- **Job:** the whole spring of an unpowered left prosthetic foot. It softens heel strike, and stores energy over the forefoot for push-off.
- **Datum:** the leg's axis, 105 mm above the floor, leaning back 2°; x forward.
- **Adapter, in front:** its seat is 18.5 mm behind the axis, flat down to 26 mm below datum, then curving forward, at R62 for 2° and after that curling away from the spring at R59 and R38, so that the spring rolls onto it under load. Two M8 bolts pass 19 and 36 mm below datum.
- **Clamp plate, behind:** 28 × 36 mm, centred on the bolts.
- **Heel stop:** a soft pad, 43 mm wide, from x = 14 to 38, takes 2.8 kN.
- **Tie rivets:** two, 10 mm in diameter with flush 13 mm heads, available against peeling.
- **Load:** 1,954 N per step on heel or ball, a million steps a year. At toe-off, with the heel up and the foot tilted 20°, the floor bears near x = 135, giving 238 N m at the bend (a lever of 122 mm).
- **Ground:** one side of the forefoot must rise alone.
- **Room:** 220 mm long, 65 mm wide.
- **Cost:** matters more than the last grams. 1,500 a year.

The spring must bend at both ends without a joint, so I use two leaves cured as one: a J-shaped upper leaf and an arched sole plate forking off beneath it. Cost favours glass over carbon.

The shank is 8.5 mm thick. In the bend, just below the clamp plate, at 43 × 8.8 mm, 238 N m gives 430 MPa, about a third of the 1,300 MPa of S-glass in epoxy. That is its strength under a single load. As a rule of thumb it loses a tenth of that for every tenfold of steps, which leaves 520 MPa after a million: a margin of 1.2, not 3, so a cyclic test must prove the laminate before release. The parts list says melamine; without continuous glass that would break, so the laminate must be specified before release.

The fork's root sits at x = 130, close to where the floor bears at toe-off, so little bending crosses it then. Heel strike pries it open: the pad presses the sole plate down with 2.8 kN against 1.95 kN from the floor, and the other 0.85 kN pulls at the root. As the sole plate bends, it levers against the root ahead of the rivets, so these must hold more than that: 1.1 kN each, or 14 MPa. Toe-off shears each with up to 1.8 kN, or 23 MPa. Their holes stand 8 mm behind the root, one in the middle of each prong, with countersunk dishes and rounded necks.

A 3.2 mm slot with a round end frees the two prongs. The sole plate is thickest at its crown, under the pad. Plies are laid round a tool in the fork; outline and holes are cut after the cure, and long edges are eased to R0.6.

CAD program (CadQuery, mm):

```python
"""Keel. The origin is on the floor, 105 mm straight below the brief's datum; x runs forward along the floor, z up."""

import math
import cadquery as cq

BUILD_HEIGHT = 105
LEAN = 2  # without the shoe's heel under it, the leg's axis leans back
SEAT_X = -18.5  # the shank's front face, behind the leg's axis
SHANK_TOP = -6.5
SHANK_T = 8.5
SHANK_W = 45
SHANK_TOP_W = 39.5
SHANK_TAPER_Z = -70
SHANK_CORNER_R = 9
BEND_Z = -26
BEND_R = 62
BEND_ANGLE = 82
BEND_SWELL = 1  # the back starts to bend this much lower, so the laminate is thickest in the bend
KEEL_TOP = [(66, 15), (106, 9.4), (132, 7.3), (148, 7), (166, 8.6)]  # x, z
BACK_ANGLE = 70
KEEL_UNDER = [(40, 9.8), (62, 8)]
EDGE_R = 0.6
FORK_ROOT = (130, 2.6)
FORK_SLOPE = 3.8
SEAM_X = 86
SEAM_GAP = 0.2
EASED_X = 50  # behind this each leaf has its own outline, and all its edges are eased
HEEL_X = -34.5
CROWN_X = 28  # from here to the fork's root the sole plate's upper face is flat
SOLE_TOP = [(-38, 4.4), (-26, 3.9), (-12, 5.5), (4, 8.5)]
SOLE_TREAD = [(-38, 0.5), (-28, 0), (-12, 1.2), (4, 3.7), (20, 4.5), (37, 3.9), (60, 2.6), (90, 0.8), (118, 0), (148, 1.9), (166, 5.7)]
HEEL_INNER_R = 7
HEEL_OUTER_R = 18
HEEL_INNER_CROWN = 0.5
HEEL_OUTER_CROWN = 4
HEEL_CROWN_Y = -6
HEEL_CROWN_R = 90
WAIST_X = 30
WAIST_W = 48
FLARE_X = 14
FLARE_R = 80
SLOT_W = 3.2
SLOT_X = 64  # centre of the slot's root
BIG_TOE = [(60, -WAIST_W / 2, 400), (110, -25.8, 380), (143, -23, 90), (161.5, -17.5, 5.5), (162, -8.8, 4), (139.5, -8.6, 5), (136.5, -SLOT_W / 2, 6)]
OUTER_TOES = [(150, SLOT_W / 2, 11), (159, 10, 6.5), (143, 24, 45), (114, 32, 90), (72, 28, 300), (44, WAIST_W / 2, 130)]
RIVET_X = FORK_ROOT[0] - 8
RIVET_Y = (-13, 15.5)
RIVET_D = 10
RIVET_HEAD_D = 13
RIVET_HEAD_ANGLE = 120
RIVET_NECK_R = 1.5
RIVET_DISH_Z = (0.6, 7.2)  # the rims of the lower and the upper dish, sunk a little under the faces
BOLT_Z = (-19, -36)
BOLT_HOLE = 8.4
SHANK_BACK = SEAT_X - SHANK_T
BACK_R = BEND_R + SHANK_T
BEND_CENTRE = (SEAT_X + BEND_R, BEND_Z)
BACK_CENTRE = (SEAT_X + BEND_R, BEND_Z - BEND_SWELL)
ROOM = 200  # larger than any piece


def turn(x, z, angle):
    """A direction in side view, turned from x toward z."""
    a = math.radians(angle)
    return x * math.cos(a) - z * math.sin(a), x * math.sin(a) + z * math.cos(a)


def on_floor(x, z):
    """A point given about the leg's axis, as x and height over the floor."""
    x, z = turn(x, z, LEAN)
    return x, z + BUILD_HEIGHT


def on_leg(tool):
    """A tool drawn about the leg's axis, put in its place over the floor."""
    return tool.rotate((0, 0, 0), (0, 1, 0), -LEAN).translate((0, 0, BUILD_HEIGHT))


def in_bend(centre, radius, angle):
    """A point of the keel's bend, so many degrees below the shank."""
    x, z = on_floor(*centre)
    dx, dz = turn(-radius, 0, LEAN + angle)
    return x + dx, z + dz


def tangent_at(angle):
    return turn(0, -1, LEAN + angle)


def in_fork(x, above=0):
    """A point of the flat between the leaves, in side view."""
    return x, FORK_ROOT[1] + (FORK_ROOT[0] - x) * math.tan(math.radians(FORK_SLOPE)) + above


def keel_side():
    forward = turn(1, 0, -FORK_SLOPE)
    (x0, z0), (x1, z1) = KEEL_TOP[-2:]
    (tx0, tz0), (tx1, tz1) = SOLE_TREAD[:2]
    outline = (
        cq.Workplane("XZ", origin=(0, ROOM / 2, 0))
        # Upper leaf
        .moveTo(*on_floor(SEAT_X, SHANK_TOP))
        .lineTo(*in_bend(BEND_CENTRE, BEND_R, 0))
        .threePointArc(in_bend(BEND_CENTRE, BEND_R, BEND_ANGLE / 2), in_bend(BEND_CENTRE, BEND_R, BEND_ANGLE))
        .spline(KEEL_TOP, tangents=[tangent_at(BEND_ANGLE), (x1 - x0, 1.6 * (z1 - z0))], includeCurrent=True)
        .lineTo(*SOLE_TREAD[-1])
        .moveTo(*on_floor(SEAT_X, SHANK_TOP))
        .lineTo(*on_floor(SHANK_BACK, SHANK_TOP))
        .lineTo(*in_bend(BACK_CENTRE, BACK_R, 0))
        .threePointArc(in_bend(BACK_CENTRE, BACK_R, BACK_ANGLE / 2), in_bend(BACK_CENTRE, BACK_R, BACK_ANGLE))
        .spline([*KEEL_UNDER, in_fork(SEAM_X, SEAM_GAP)], tangents=[tangent_at(BACK_ANGLE), forward], includeCurrent=True)
        # Seam, sole plate and toes
        .lineTo(*in_fork(FORK_ROOT[0], SEAM_GAP))
        .tangentArcPoint(FORK_ROOT, relative=False)
        .lineTo(*in_fork(CROWN_X))
        .moveTo(*SOLE_TOP[0])
        .spline([*SOLE_TOP[1:], in_fork(CROWN_X)], tangents=[(tx1 - tx0, tz1 - tz0), forward], includeCurrent=True)
        .moveTo(*SOLE_TOP[0])
        .lineTo(*SOLE_TREAD[0])
        .spline(SOLE_TREAD[1:], includeCurrent=True)
        .wire()
    )
    return cq.Face.makeFromWires(outline.val())


def across(side):
    """A side view, drawn out wider than the foot."""
    return cq.Workplane(obj=cq.Solid.extrudeLinear(side, cq.Vector(0, -ROOM, 0)))


def side_views():
    """The sole plate and the upper leaf in side view, behind the narrow part of the fork, and the rest of the keel."""
    behind = cq.Workplane("XZ", origin=(EASED_X - ROOM / 2, ROOM / 2, 0)).rect(ROOM, 2 * ROOM)
    behind = cq.Face.makeFromWires(behind.val())
    side = keel_side()
    sole, upper = sorted(side.intersect(behind).Faces(), key=lambda f: f.Center().z)
    return sole, upper, side.cut(behind).Faces()[0]


def plan(rear):
    """A leaf from above: the split forefoot, and the corners given for its rear, from the outer side round to the inner."""
    corners = [*OUTER_TOES, *rear, *BIG_TOE]
    start, end = (SLOT_X, SLOT_W / 2), (SLOT_X, -SLOT_W / 2)
    points = [cq.Vector(*p[:2]) for p in (start, *corners, end)]
    outline = cq.Workplane("XY", origin=(0, 0, -1)).moveTo(*start)
    for before, corner, after, (_, _, r) in zip(points, points[1:], points[2:], corners):
        back, on = (before - corner).normalized(), (after - corner).normalized()
        half = back.getAngle(on) / 2
        run = r / math.tan(half)
        first, last = corner + back * run, corner + on * run
        middle = corner + (back + on).normalized() * (r / math.sin(half) - r)
        outline = outline.lineTo(first.x, first.y).threePointArc(middle, last)
    return outline.lineTo(*end).threePointArc((SLOT_X - SLOT_W / 2, 0), start).close().extrude(ROOM)


def keel_plan():
    half = [(WAIST_X, WAIST_W / 2, FLARE_R), (FLARE_X, SHANK_W / 2, FLARE_R), (HEEL_X, SHANK_W / 2, 1)]
    return plan(half + [(x, -y, r) for x, y, r in reversed(half)])


def sole_plan():
    y = WAIST_W / 2
    return plan([(HEEL_X + HEEL_OUTER_CROWN, y, HEEL_OUTER_R), (HEEL_X, HEEL_CROWN_Y, HEEL_CROWN_R), (HEEL_X + HEEL_INNER_CROWN, -y, HEEL_INNER_R)])


def rivet_hole():
    """A rivet's hole: a shank that flares into a dish at each end, and runs on out of the faces."""
    shank, head = RIVET_D / 2, RIVET_HEAD_D / 2
    dish = (head - shank) / math.tan(math.radians(RIVET_HEAD_ANGLE / 2))
    low, high = RIVET_DISH_Z
    return (
        cq.Workplane("XZ")
        .polyline([(0, low - 2), (head, low - 2), (head, low), (shank, low + dish), (shank, high - dish), (head, high), (head, high + 2), (0, high + 2)])
        .close()
        .revolve(360, (0, 0, 0), (0, 1, 0))
        .edges(cq.selectors.RadiusNthSelector(0))
        .fillet(RIVET_NECK_R)
    )


def border(faces):
    """The edges round a set of adjoining faces."""
    edges = [e for f in faces for e in f.outerWire().Edges()]
    return [e for e in edges if sum(e.isSame(other) for other in edges) == 1]


def faces_at(leaf, points):
    """A leaf's faces at these points of its side view."""
    faces = leaf.faces().vals()
    spots = [cq.Vertex.makeVertex(x, -WAIST_W / 4, z) for x, z in points]
    return list(dict.fromkeys(min(faces, key=lambda f: f.distance(spot)) for spot in spots))


def keel_front(keel):
    return faces_at(keel, [on_floor(SEAT_X, BOLT_Z[0]), in_bend(BEND_CENTRE, BEND_R, BEND_ANGLE / 2), in_bend(BEND_CENTRE, BEND_R, BEND_ANGLE + 2), KEEL_TOP[0]])


def keel_back(keel):
    return faces_at(keel, [on_floor(SHANK_BACK, SHANK_TOP - SHANK_CORNER_R), in_bend(BACK_CENTRE, BACK_R, BACK_ANGLE / 2), KEEL_UNDER[0]])


def sole_top(keel):
    return faces_at(keel, [SOLE_TOP[1], in_fork((CROWN_X + EASED_X) / 2)])


def sole_tread(keel):
    return faces_at(keel, [SOLE_TREAD[1], SOLE_TREAD[-2]])


def shank_taper():
    """The two wedges by which the shank narrows toward its top."""
    top, foot = cq.Vector(SHANK_TOP_W / 2, SHANK_TOP), cq.Vector(SHANK_W / 2, SHANK_TAPER_Z)
    beyond = (top - foot) * (1 / 20)
    above, below = top + beyond, foot - beyond
    wedge = (
        cq.Workplane("YZ", origin=(-ROOM / 2, 0, 0))
        .polyline([(below.x, below.y), (below.x, above.y), (above.x, above.y)])
        .close()
        .extrude(ROOM)
    )
    return on_leg(wedge.mirror("XZ", union=True))


def heel(side):
    leaf = across(side).intersect(sole_plan())
    edges = sorted(border(sole_top(leaf)), key=lambda e: e.Center().x)[:-1]
    return leaf.newObject(edges).fillet(EDGE_R)


def upper_leaf(side):
    leaf = across(side).intersect(keel_plan()).cut(shank_taper())
    leaf = leaf.faces(">Z").edges("<Y or >Y").fillet(SHANK_CORNER_R)
    edges = sorted(border(keel_back(leaf)), key=lambda e: e.Center().x)[:-1]
    return leaf.newObject(edges).fillet(EDGE_R)


def make_keel():
    sole, upper, front = side_views()
    keel = across(front).intersect(keel_plan()).union(heel(sole)).union(upper_leaf(upper))
    keel = keel.newObject(border(keel_front(keel))).fillet(EDGE_R)
    keel = keel.newObject(border(sole_tread(keel))).fillet(EDGE_R)
    bolts = (
        cq.Workplane("YZ", origin=(SHANK_BACK - SHANK_T, 0, 0))
        .pushPoints([(0, z) for z in BOLT_Z])
        .circle(BOLT_HOLE / 2)
        .extrude(3 * SHANK_T)
    )
    keel = keel.cut(on_leg(bolts))
    hole = rivet_hole()
    for y in RIVET_Y:
        keel = keel.cut(hole.translate((RIVET_X, y, 0)))
    return keel


result = make_keel()
```
